Two upright bars flank the doorway between transfer chamber and glove box; one design serves front and rear, 400 a year. Corner pieces 280 mm apart enter its ends with 16.7 mm square legs, 22 mm long; its box face takes a 20 mm sponge gasket pressing with 1 N per mm, and M4 rivet nuts for 6 mm holes, 8.5 mm from the outer side and 70 mm above and below the middle, each loaded with about 135 N. From the box face, the rear post holds a 3 mm pane in 7 mm rubber edging from 20 mm onward, centred 5 mm inside the outer side; the front post's outer side carries door strikers from 1 to 11 mm and a lip seal from 13 to 20 mm; the doorway begins 20 mm inside it, and crossing lips fill 12 mm at each end beside the pane.

The post must stay straight between its screws, or the gasket leaks. A 20 mm square tube with 1.5 mm walls has a second moment of area of 6370 mm⁴. Over the 140 mm between screws it bends 5 × 1 × 140⁴ / (384 × 70,000 × 6370) = 0.01 mm, which the sponge does not notice.

One pair of 12 mm lips forms the 7 mm pane groove. On the front post the groove stays empty, and the flat outer side has room for strikers and seal next to each other. The lips are cut back 12 mm at both ends, where those of other bars cross.

The die gives a second pair, which would narrow the doorway by 12 mm a side, so I mill it off.

The nut holes lie symmetrically, so the post can be turned end for end to suit either side. It is extruded in 6063 aluminium, sawn, milled, drilled and anodised.

The model, in FreeCAD:

```python
"""Mounting post."""

import FreeCAD as App
import Part
from FreeCAD import Vector

CORE = 20
LIP = 12
EDGE_R = 1.5
WALL, GROOVE = 1.5, 7
CH_H = 320
MOUNTS_UP = (-70, 70)
MOUNT_LINE = 8.5
NUT_HOLE = 6
X = Vector(1, 0, 0)


def row(x, y, way, places, d, depth=2 * WALL):
    return [Part.makeCylinder(d / 2, depth, Vector(x, y, z), way) for z in places]


POST_MOUNT_HOLES = row(0, MOUNT_LINE, X, MOUNTS_UP, NUT_HOLE)


def kite(arm, length, inset=0):
    """The tube of a frame bar, or what lies inset within it."""
    side = arm - 2 * inset
    solid = Part.makeBox(side, side, length, Vector(inset, inset, -length / 2))
    if not inset:
        corner = [e for e in solid.Edges
                  if abs(e.CenterOfMass.x) < 1e-6 and abs(e.CenterOfMass.y) < 1e-6]
        solid = solid.makeFillet(EDGE_R, corner)
    return solid


def lips(arm, length, depth=LIP):
    # the die rounds their tips to R0.4
    return [Part.makeBox(depth, WALL, length, Vector(arm, y, -length / 2))
            for y in (0, WALL + GROOVE)]


length = CH_H - 2 * CORE
holes = POST_MOUNT_HOLES

# the lips stop short of both ends of the post
post = kite(CORE, length).multiFuse(lips(CORE, length - 2 * LIP)).removeSplitter()
post = post.cut(kite(CORE, length, WALL))
for hole in holes:
    post = post.cut(hole)

result = post.removeSplitter()
Part.show(result)
```
